Sound and screen electronics sit in a robot's head. This part carries them on the front of two posts.

- Datum: midway between the posts, at the top of the two pins that the part stands on.
- Posts: 40 mm wide, centred 150 to each side, with slots for M6 nuts.
- Two speakers, centred 158 to each side and 85 up, behind openings in the face. Each box is 58 × 58, with ears 88 wide overall and M3 screws 76 apart.
- A computer, 112 wide, with M3 screws on 100 × 60, and an amplifier board, 90 × 90, with M3 screws on 80 × 80 that must stand clear of the part. Both go between the speakers.
- The hood leaves 450 mm of width at the datum.
- Equipment: under 1 kg.
- 200 a year.

The load is small; the task is to place four units and reach their screws from the front. One flat sheet of DC01 does it, 410 × 150 × 3, laser-cut, tapped and zinc plated.

The speakers' ears leave 228 mm between them. Computer and board take 202, so they fit side by side with at least 6 mm between neighbours.

The 3 mm sheet takes M3 threads directly for speakers and computer. The speaker screws fall at 120 and 196 from the middle, on either side of the posts, so their tips do not touch them. The board's four holes are 4.2 mm, for pressed-in standoffs.

The post screws are 124 apart in height. They lie above and below the speaker boxes, so the plate comes off with everything mounted.

The part in CadQuery (millimetres):

```python
"""Head plate, seen from the front. y is the height above the ground: the brief's datum lies at x = 0, y = 890. z = 0 is the face that lies on the posts."""

import cadquery as cq

BOARD_EDGE = 5
UPRIGHT_X = 150
HEAD_PLATE, HEAD_PLATE_Z, HEAD_T, HEAD_SCREWS = (410, 150), 965, 3, 124
SPEAKER_X, SPEAKER_Z, SPEAKER_HOLES, PLAYER_X, PLAYER_HOLES, AUDIO_X, AUDIO_BOARD = 158, 975, 76, -45, (100, 60), 62, (90, 90)
CLEAR = {3: 3.4, 4: 4.5, 5: 5.5, 6: 6.6, 8: 9}
CLINCH_HOLE = 4.2
SIDES = (-1, 1)


def pair(x, y):
    return [(-x, y), (x, y)]


def four(x, y):
    return pair(x, -y) + pair(x, y)


def around(centre, size):
    return [(centre[0] + x, centre[1] + y) for x, y in four(size[0] / 2, size[1] / 2)]


def board_holes(size, centre=(0, 0)):
    return around(centre, [v - 2 * BOARD_EDGE for v in size])


def holes(d, points):
    return cq.Workplane("XY").pushPoints(points).circle(d / 2).extrude(HEAD_T)


HEAD_BOLTS = around((0, HEAD_PLATE_Z), (2 * UPRIGHT_X, HEAD_SCREWS))
SPEAKER_SCREWS = [(s * SPEAKER_X + k * SPEAKER_HOLES / 2, SPEAKER_Z) for s in SIDES for k in SIDES]
PLAYER_SCREWS, AUDIO_SCREWS = around((PLAYER_X, HEAD_PLATE_Z), PLAYER_HOLES), board_holes(AUDIO_BOARD, (AUDIO_X, HEAD_PLATE_Z))

result = (
    cq.Workplane("XY")
    .center(0, HEAD_PLATE_Z)
    .rect(*HEAD_PLATE)
    .extrude(HEAD_T)
    .edges("|Z")
    .fillet(20)
    .cut(holes(CLEAR[6], HEAD_BOLTS))
    .cut(holes(3, SPEAKER_SCREWS + PLAYER_SCREWS))
    .cut(holes(CLINCH_HOLE, AUDIO_SCREWS))
)
```
